A drone motor's shaft, 10 mm in diameter, runs in two ball bearings at up to 6,000 rpm. Their inner rings must be held exactly 7.0 mm apart. The lower inner ring is 13.8 mm across and the upper one 12.9 mm; both have a 10 mm bore. The outer rings and the seals stand still and must not be touched. The housing between the bearings is 19.4 mm wide. A spring washer presses the upper bearing down with 25 N, and that force has to reach the lower inner ring. The part goes into the housing after the upper bearing; the shaft is pushed through later, and the two turn together. Air with wash spray passes through the motor. 240 a year.

This is a plain ring, and what matters is its length and that its ends are square. It is 7.0 mm long, faced to length, because any error there shifts the upper bearing and a tilted face would cock it.

The outside is 12.8 mm, just inside the smaller inner ring's 12.9, so it bears on both rings without reaching a seal. The bore is 10.1 mm. The shaft passes it freely, yet it sits close enough to add little imbalance. That leaves a wall of 1.35 mm and 49 mm² of face, so the spring's 25 N is only 0.5 MPa.

I turn it from 303 stainless bar: it cuts freely and does not rust between the bearings in damp air. Tumbling takes off the burrs, which would otherwise hold the faces apart.

The part in CadQuery (millimetres):

```python
"""Bearing spacer."""

import cadquery as cq

POST_LOW = 13.5
LOW_BEARING = (10, 22, 6, 13.8)
TOP_BEARING_Z = 26.5


def make_ring(bore, outside, length):
    return cq.Workplane("XY").circle(outside / 2).circle(bore / 2).extrude(length)


LOW_SEAT_TOP = POST_LOW + LOW_BEARING[2]
SPACER = (LOW_BEARING[0] + 0.1, 12.8, TOP_BEARING_Z - LOW_SEAT_TOP)

result = make_ring(*SPACER)
```
